The forearm of a robot hand is open at the front, so that the fitter can reach motors and cords. This part closes it and comes off for every service. Datum: the forearm's axis, z up from the base, front toward -y.
- Opening, symmetrical, in the plane y = -19.5: half width 30.6 mm at z = 0, 35.2 from z = 22 to 61, 28.7 at its top, z = 107.3, with 8.5 mm top corners.
- The outside continues the forearm's skin: a flat 43 mm wide at y = -33 from z = 21 to 92, falling back to y = -25 at z = 1 and -26.3 at z = 107, with slopes to x = ±35 at y = -21, which draw in above z = 60 to x = ±30.9 at z = 92.
- M2 threads in the plane y = -19.5 at (x, z) = (±25.9, 92.7), (±28.6, 57.3), (±26.6, 7.5).
- Sheaths behind it bulge to y = -29.5.
- At the foot it must clear a 44 mm bearing housing up to z = 11.3, and the bearing's retainer, a plate centred on the axis from z = 2 to 4.5, 52 mm wide in x and 41 mm in y, with 12 mm corners.
- Handling loads only; 60 a year.

At 60 a year a mould for a shell of this size does not pay, so it is sintered in PA12. It is built standing, which keeps the large face from warping.

The wall is 2.3 mm. Behind the front flat its inner face lies at y = -30.7, which clears the sheaths. The edge stays 0.25 mm inside the opening all round, so that a sintered cover drops in without filing. A rebate half the wall deep runs along the edge and widens the visible seam to 0.8 mm, where small differences in the gap show less.

Six solid posts of 6.6 mm run back to the threads and carry the screws. Their heads sink into 4.4 mm pockets, with 2 mm of nylon under the lower four and 4 mm under the top two. The foot is cut away for the bearing housing and the retainer's edge with 0.3 mm to spare.

CAD program (build123d, mm):

```python
"""Front cover."""

import math
from functools import cache
from build123d import *

ADD, CUT, KEEP = Mode.ADD, Mode.SUBTRACT, Mode.INTERSECT
Y = Vector(0, 1, 0)
Z = Vector(0, 0, 1)
SIDES = (-1, 1)
FAR = 70  # reach of a through cut
GAP = 0.3  # running gap between sintered faces
SEAM = 0.25  # round a cover, or a part in a sintered pocket
M2_CLEAR, M2_HEAD = 2.4, 4.4
INSERT_BOSS = 6
ARM_ROWS = [(1, 29.8, 28.6, 20, -25, 25, 24, 16, 28), (2, 31.3, 30.1, 20.5, -26.3, 26, 25, 16, 29.4), (4.5, 32.7, 31.5, 21, -27.8, 26.6, 26.2, 15.6, 31.4),
            (11, 35, 33.5, 21.3, -30.5, 27.4, 28.2, 14.8, 35.4), (17.5, 36.9, 34.6, 21.5, -32.8, 28, 29.8, 14, 38.7), (21, 37.7, 35, 21.5, -33, 28, 30, 14, 39),
            (34, 39.2, 35.2, 21.5, -33, 28, 30, 14, 39), (48, 39.5, 35.2, 21.5, -33, 28, 30, 14, 39), (60, 39.2, 35.1, 21.5, -33, 28, 30, 14, 39),
            (65, 38.8, 34.6, 21.5, -33, 28, 30, 14.2, 39), (69, 38.4, 34.1, 21.5, -33, 28, 30, 15.4, 38.3), (84, 36.6, 32, 21.5, -33, 28, 29.4, 21.5, 33.9),
            (92, 35.7, 30.9, 21.5, -33, 27.6, 27.8, 22, 31.7), (95, 35.4, 30.4, 21.5, -32.5, 27.4, 27, 21.8, 30.9), (98, 35.1, 29.9, 21.3, -31.2, 27.2, 26.2, 21.5, 30),
            (107, 34.2, 28, 20.3, -26.3, 26.4, 23, 19.5, 26.2), (111, 33.7, 27.2, 20, -25.8, 26, 22.4, 19, 25.6), (116, 32.6, 26, 19.4, -25.2, 25, 21.6, 18.4, 25),
            (121.5, 30.1, 23.8, 18, -23.6, 23, 19.8, 17, 23.4), (126.5, 26.4, 20.6, 15.6, -20.8, 20, 17, 15, 20.6), (131, 21.8, 17, 13, -17, 16.5, 14, 12, 17)]
ARM_WALL, FLOOR_Z = 2.3, 11.3
FRONT_SPLIT = -19.5
FRONT_SEAM = 0.8
FRONT_OUTLINE = [(30.6, 0), (33.6, 10, 30), (35.2, 22, 40), (35.2, 61, 80), (28.7, 107.3, 8.5)]  # x, z, corner radius
FRONT_SCREWS = [(25.9, 92.7, -23.5), (28.6, 57.3, -21.5), (26.6, 7.5, -21.5)]  # x, z and the y of the head's seat
ARM_BLENDS = (3.6, 4.5, 5, 5, 3, 2.2)
BB_Z = 4.5
BB_NIP = 0.05
BB_HOUSING = 44
RETAINER_W = 52
RETAINER_H = 41
RETAINER_R = 12


def peg(at, way, d, length, mode=ADD):
    """A round boss or hole that starts at a point."""
    with Locations(Plane(Vector(at), z_dir=Vector(way))):
        Cylinder(d / 2, length, align=(Align.CENTER, Align.CENTER, Align.MIN), mode=mode)


def outline(points, grow=0):
    """A sketch through (u, v) or (u, v, corner radius)."""
    with BuildSketch() as sketch:
        Polygon(*[p[:2] for p in points], align=None)
        for u, v, radius in (p for p in points if len(p) > 2):
            fillet(sketch.vertices().sort_by_distance((u, v, 0))[0], radius)
        if grow:
            offset(amount=grow, kind=Kind.INTERSECTION)
    return sketch.sketch


def through(points, ys, mode=ADD, grow=0):
    """An outline in x and z, drawn out along y."""
    return extrude(Plane.XZ.offset(-min(ys)) * outline(points, grow), abs(ys[1] - ys[0]), dir=Y, mode=mode)


def plate_shape(width, height, radius):
    with BuildSketch() as sketch:
        RectangleRounded(width, height, radius)
    return sketch.sketch


def both(half):
    """An outline's right half and its mirror image."""
    return [*half, *[(-p[0], *p[1:]) for p in reversed(half)]]


def eased(rows, count):
    """Rows at even steps, on curves through the given ones that never overshoot them."""
    steps = [math.hypot(b[0] - a[0], max(abs(v - u) for u, v in zip(a[1:4], b[1:4]))) for a, b in zip(rows, rows[1:])]
    rates = [[(v - u) / h for u, v in zip(a, b)] for a, b, h in zip(rows, rows[1:], steps)]
    slopes = [rates[0], *([2 * p * q / (p + q) if p * q > 0 else 0 for p, q in zip(a, b)] for a, b in zip(rates, rates[1:])), rates[-1]]
    out = []
    for i in range(count):
        s, k = i * sum(steps) / (count - 1), 0
        while k < len(steps) - 1 and s > steps[k]:
            s, k = s - steps[k], k + 1
        t, h = s / steps[k], steps[k]
        out.append([(1 + 2 * t) * (1 - t) ** 2 * a + t * (1 - t) ** 2 * h * p + t * t * (3 - 2 * t) * b + t * t * (t - 1) * h * q
                    for a, b, p, q in zip(rows[k], rows[k + 1], slopes[k], slopes[k + 1])])
    return out


def arm_section(row, wall):
    """An octagon with two more soft corners each side, all of them blended."""
    z, half, seam, flat, face, rear_x, rear_y, back_flat, back = row
    deep = -face / 33
    side = [(flat, face), (seam, -21 * min(1, deep + 0.1)), (half, -10 * deep), (half, 10 * deep), (rear_x, rear_y), (back_flat, back)]
    corners = [Vector(x, y, z) for x, y in both(side)]
    ways = [(b - a).normalized() for a, b in zip(corners, corners[1:] + corners[:1])]
    inward = [Z.cross(w) for w in ways]
    corners = [c + (inward[k - 1] + inward[k]) * (wall / (1 + inward[k - 1].dot(inward[k]))) for k, c in enumerate(corners)]
    blends, edges = [], []
    for k, (corner, blend) in enumerate(zip(corners, ARM_BLENDS + ARM_BLENDS[::-1])):
        ends = [corner + (other - corner).normalized() * min(blend, 0.44 * (other - corner).length) for other in (corners[k - 1], corners[(k + 1) % 12])]
        blends.append((ends[0], corner, ends[1]))
    for this, following in zip(blends, blends[1:] + blends[:1]):
        edges += [Edge.make_bezier(*this), Edge.make_line(this[2], following[0])]
    return Wire(edges)


@cache
def arm_loft(wall=0.0):
    rows = eased(ARM_ROWS, 36)
    if wall:
        rows = [row for row in rows if ARM_ROWS[0][0] + 1.5 < row[0] < 122]
    return Solid.make_loft([arm_section(row, wall) for row in rows])


def mirrored(screws):
    return [(s * x, z, y) for x, z, y in screws for s in SIDES]


def retainer_recess(mode):
    extrude(plate_shape(RETAINER_W + 2 * GAP, RETAINER_H + 2 * GAP, RETAINER_R + GAP), BB_Z + BB_NIP, mode=mode)


with BuildPart() as cover:
    add(arm_loft())
    with BuildPart(mode=CUT):
        add(arm_loft(ARM_WALL))
        for x, z, _ in mirrored(FRONT_SCREWS):
            peg((x, 0, z), -Y, INSERT_BOSS + 0.6, FAR, CUT)
    through(both(FRONT_OUTLINE), (-FAR, FRONT_SPLIT), KEEP, -SEAM)
    with BuildPart(mode=CUT):  # a rebate widens the seam
        through(both(FRONT_OUTLINE), (-FAR, 0))
        through(both(FRONT_OUTLINE), (-FAR, 0), CUT, -FRONT_SEAM)
        add(arm_loft(ARM_WALL / 2), mode=CUT)
    with BuildPart(mode=CUT):
        retainer_recess(ADD)
        peg((0, 0, 2), Z, BB_HOUSING + 2 * GAP, FLOOR_Z)
        for x, z, y in mirrored(FRONT_SCREWS):
            peg((x, y, z), -Y, M2_HEAD, 20)
            peg((x, y, z), Y, M2_CLEAR, 20)

result = cover.part
```
